400 a year: a low member that ties the front and rear legs on each side of a tote rack and keeps them from spreading when the rack is set down or pushed.

The legs are 40 mm square slot profile with 895 mm between their facing sides. Each has a 9 mm cross hole 34 mm above its lower end, for an M8 × 40 screw whose head rests 28 mm from the face that meets the tie. A strut of the same profile comes down from the rack's frame and stands on the tie at mid-length; it has an M8 thread 14 mm deep in its core. An automated vehicle drives past on the inner side, so nothing may project there. Expect kicks and trolley knocks of 500 N at the middle. The floor is dry.

Cut square to 895 mm, the tie fits between the legs and butts on their faces, so the joint resists bending as well as pull. I stay with the 40 mm profile in 6063: its core is already bored for M8, and only needs tapping 14 mm deep at each end. The leg screws reach in 12 mm.

For the strut there is one hole at mid-length, 9 mm through and 14 mm through the lower lips. The screw goes in from below and its head disappears in the slot, so all four sides stay smooth for the passing vehicle.

A 500 N knock at the middle gives 112 N m. The hole runs vertically near the neutral axis for that direction and costs little, so the stress is about 25 MPa. Sawing, tapping and a drilling jig finish it.

CAD program (CadQuery, mm):

```python
"""Tie rail, along z about its middle, with y upward."""

import cadquery as cq

CLEAR = {3: 3.4, 4: 4.5, 5: 5.5, 6: 6.6, 8: 9, 10: 11}  # ISO 273 clearance holes
BAR = 40  # slot 8 profile
SLOT_MOUTH, SLOT_WIDE, LIP_T, CORE_HALF, CORE_FLAT, CORE_BORE = 8.2, 20.4, 3.5, 8, 13.4, 6.8
VOID, VOID_AT, BAR_R, TAP_DEEP, HEAD_HOLE = 6, 15, 3, 14, 14
LEG_Y = (-620, 315)
TIE_LONG = LEG_Y[1] - LEG_Y[0] - BAR


def slot_outline():
    """One T-slot of the profile, from lip to lip."""
    under = BAR / 2 - LIP_T
    shoulder = CORE_HALF + (SLOT_WIDE - CORE_FLAT) / 2
    half = [(SLOT_MOUTH / 2, BAR / 2), (SLOT_MOUTH / 2, under), (SLOT_WIDE / 2, under), (SLOT_WIDE / 2, shoulder), (CORE_FLAT / 2, CORE_HALF)]
    return half + [(-x, y) for x, y in reversed(half)]


def profile(length, tapped):
    """A length of profile about its middle."""
    bar = (
        cq.Workplane("XY")
        .rect(BAR, BAR)
        .extrude(length / 2, both=True)
        .edges("|Z")
        .fillet(BAR_R)
    )
    slot = cq.Workplane("XY").polyline(slot_outline()).close().extrude(length / 2, both=True)
    for angle in (0, 90, 180, 270):
        bar = bar.cut(slot.rotate((0, 0, 0), (0, 0, 1), angle))
    voids = (
        cq.Workplane("XY")
        .rarray(2 * VOID_AT, 2 * VOID_AT, 2, 2)
        .rect(VOID, VOID)
        .extrude(length / 2, both=True)
    )
    core = cq.Workplane("XY").circle(CORE_BORE / 2).extrude(length / 2, both=True)
    bar = bar.cut(voids).cut(core)
    for end in (">Z", "<Z"):
        bar = bar.faces(end).workplane(origin=(0, 0, 0)).hole(8, tapped)
    return bar


# the bolt's head enters from below
mouth = cq.Workplane("XZ", origin=(0, -BAR / 2, 0))
head_hole = mouth.circle(HEAD_HOLE / 2).extrude(-(LIP_T + 1))
bolt_hole = mouth.circle(CLEAR[8] / 2).extrude(-BAR)

result = profile(TIE_LONG, TAP_DEEP).cut(head_hole).cut(bolt_hole)
```
